- Job: anchor the starboard side of a survey drone's removable centre wing to its thin plastic fuselage.
- Datum: x outboard from the fuselage's middle, y aft from the nose, z up.
- Fuselage wall: 1 mm thick, open above z = 104. At z = 100 its inside lies at about x = 54 at y = 350, and x = 48 at y = 590.
- Centre wing: two bosses end at x = 48, at y = 374 and 545, z = 110. An M3 screw comes inboard through each.
- Frames below, at y = 402 and 510, end at z = 89.5.
- A 3 mm longeron centred on z = 99 is bonded to the inner face from y = 550 to 590.
- Load: about 30 N upward at each screw in a 4 g pull-up.
- The screws are undone for service.
- Dry interior, −5 to 40 °C; 120 a year.

Two screw points have to hang on a wall only 1 mm thick, so their load must be spread along it. The piece is a strip 240 mm long and nearly 14 mm high that follows the curved wall, with a 0.1 mm glue gap. Its 2 mm thickness leaves the fuselage open inside.

Two ears, 7 mm deep and 10 mm wide, rise to z = 115. Under each ear the strip is solid out to the wall, so the 30 N goes straight into the glued face and doesn't bend a thin flange. A 4 mm hole through each ear takes a heat-set M3 insert, since bare nylon threads would wear with repeated service. The ears' top edges have 1 mm chamfers, which help the centre wing down over them.

Powder-printed PA12 gives the double-curved face and the ears in one piece without a tool.

CAD program (CadQuery, mm):

```python
"""Starboard wing rail. It is drawn as the port rail and then mirrored, so the finished piece lies at negative x: outboard is -x here."""

import cadquery as cq
import math

SKIN = 1.0
BOND = 0.1
INSERT_D = 4
HULL = [(56, 21, 43, 85, 64, 2.0, 2.0), (68, 25, 39, 89, 64, 2.0, 2.0), (130, 39, 27, 104, 64, 2.1, 2.3),
        (190, 49, 18, 117, 65, 2.2, 2.5), (250, 56, 11, 128, 66, 2.2, 2.6), (310, 59, 6, 136, 67, 2.3, 2.6),
        (370, 60, 3, 141, 68, 2.3, 2.6), (430, 60, 2, 142, 69, 2.3, 2.6), (490, 59, 2, 141, 70, 2.3, 2.6),
        (550, 56, 4, 136, 71, 2.3, 2.6), (610, 51, 9, 128, 73, 2.3, 2.5), (670, 42, 19, 121, 77, 2.3, 2.3),
        (710, 35, 29, 117, 81, 2.3, 2.2), (750, 27, 43, 115, 86, 2.3, 2.1), (800, 21, 62, 114, 92, 2.3, 2.1),
        (850, 17, 73, 114, 96, 2.3, 2.2), (910, 14, 80, 114, 98, 2.3, 2.3), (970, 14, 82, 116, 99, 2.2, 2.4),
        (1040, 15, 83, 119, 99, 2.2, 2.7), (1110, 15, 84, 117, 99, 2.4, 2.8), (1150, 14, 87, 109, 98, 3.0, 3.0),
        (1182, 13, 93, 103, 98, 4.0, 4.0)]
SILL_Z = 104
RAIL, RAIL_Z = (350, 590, 2), 90  # the rails under the centre wing: from, to, thickness; their lower edge
EAR_YS = (374, 545)
EAR_X = 48
EAR_Z = 110
EAR = (7, 10)


def table(rows, s):
    """The columns of rows at s, on curves that pass through the rows and never overshoot them."""
    k = min(max(sum(r[0] <= s for r in rows) - 1, 0), len(rows) - 2)
    step = rows[k + 1][0] - rows[k][0]
    t = (s - rows[k][0]) / step

    def slope(j, i):
        near = rows[max(j - 1, 0):j + 2]
        sides = [(b[i] - a[i]) / (b[0] - a[0]) for a, b in zip(near, near[1:])]
        p, q = sides[0], sides[-1]
        return 2 * p * q / (p + q) if p * q > 0 else 0

    return [(1 + 2 * t) * (1 - t) ** 2 * rows[k][i] + t * t * (3 - 2 * t) * rows[k + 1][i]
            + t * (1 - t) * step * ((1 - t) * slope(k, i) - t * slope(k + 1, i)) for i in range(1, len(rows[0]))]


def steps(a, b, count):
    return [a + (b - a) * k / count for k in range(count + 1)]


def grown(surface, s, u, by):
    """The point of a section on the surface that lies 'by' outside the given one. Sections run anticlockwise."""
    a, b = surface(s, u)
    if not by:
        return a, b
    (a0, b0), (a1, b1) = surface(s, u - 1e-4), surface(s, u + 1e-4)
    (a2, b2), (a3, b3) = surface(s - 2, u), surface(s + 2, u)
    run = math.hypot(a1 - a0, b1 - b0)
    na, nb = (b1 - b0) / run, (a0 - a1) / run
    by *= min(math.hypot(1, ((a3 - a2) * na + (b3 - b2) * nb) / 4), 2.5)
    return a + by * na, b + by * nb


def oval(rows, y, u):
    """x and z round a body: u is 0 at the keel, 1 at the spine and 2 at the keel again."""
    half, keel, spine, mid, above, below = table(rows, y)
    out, up = math.sin(math.pi * u), -math.cos(math.pi * u)
    n, high = (above, spine - mid) if up > 0 else (below, mid - keel)
    r = (abs(out) ** n + abs(up) ** n) ** (-1 / n)
    return half * out * r, mid + high * up * r


def hull(y, u):
    return oval(HULL, y, u)


def ring(surface, y, by=0.0, count=32):
    """The section at y; its seam lies on the keel."""
    points = [cq.Vector(x, y, z) for x, z in (grown(surface, y, u, by) for u in steps(0, 2, count)[:-1])]
    return cq.Wire.assembleEdges([cq.Edge.makeSpline(points, periodic=True, parameters=list(range(count + 1)))])


def body(surface, y0, y1, by=0.0, pitch=20):
    """A length of the fuselage or of a boom, 'by' outside its skin."""
    rings = [ring(surface, y, by) for y in steps(y0, y1, max(round((y1 - y0) / pitch), 2))]
    return cq.Workplane(obj=cq.Solid.makeLoft(rings))


def block(xs, ys, zs):
    return cq.Workplane(origin=(xs[0], ys[0], zs[0])).box(xs[1] - xs[0], ys[1] - ys[0], zs[1] - zs[0], centered=False)


def around(middle, size):
    return middle - size / 2, middle + size / 2


def make_port_wing_rail():
    """Bonded under the sill; its two ears reach up into the centre wing."""
    (y0, y1, thick), (deep, wide) = RAIL, EAR
    inside = body(hull, y0 - 6, y1 + 6, -SKIN - BOND - thick)
    for y in EAR_YS:
        inside = inside.cut(block((EAR_X - deep, 80), around(y, wide), (0, 150)))
    rail = (
        body(hull, y0 - 4, y1 + 4, -SKIN - BOND)
        .intersect(block((0, 80), (y0, y1), (RAIL_Z, SILL_Z - 0.3)))
        .cut(inside)
    )
    for y in EAR_YS:
        rail = rail.union(block((EAR_X - deep, EAR_X), around(y, wide), (SILL_Z - 4, EAR_Z + wide / 2)))
    inserts = cq.Workplane("YZ").pushPoints([(y, EAR_Z) for y in EAR_YS]).circle(INSERT_D / 2).extrude(80)
    return rail.edges(">Z").chamfer(1).cut(inserts)


piece = make_port_wing_rail()

result = piece.mirror("YZ")
```
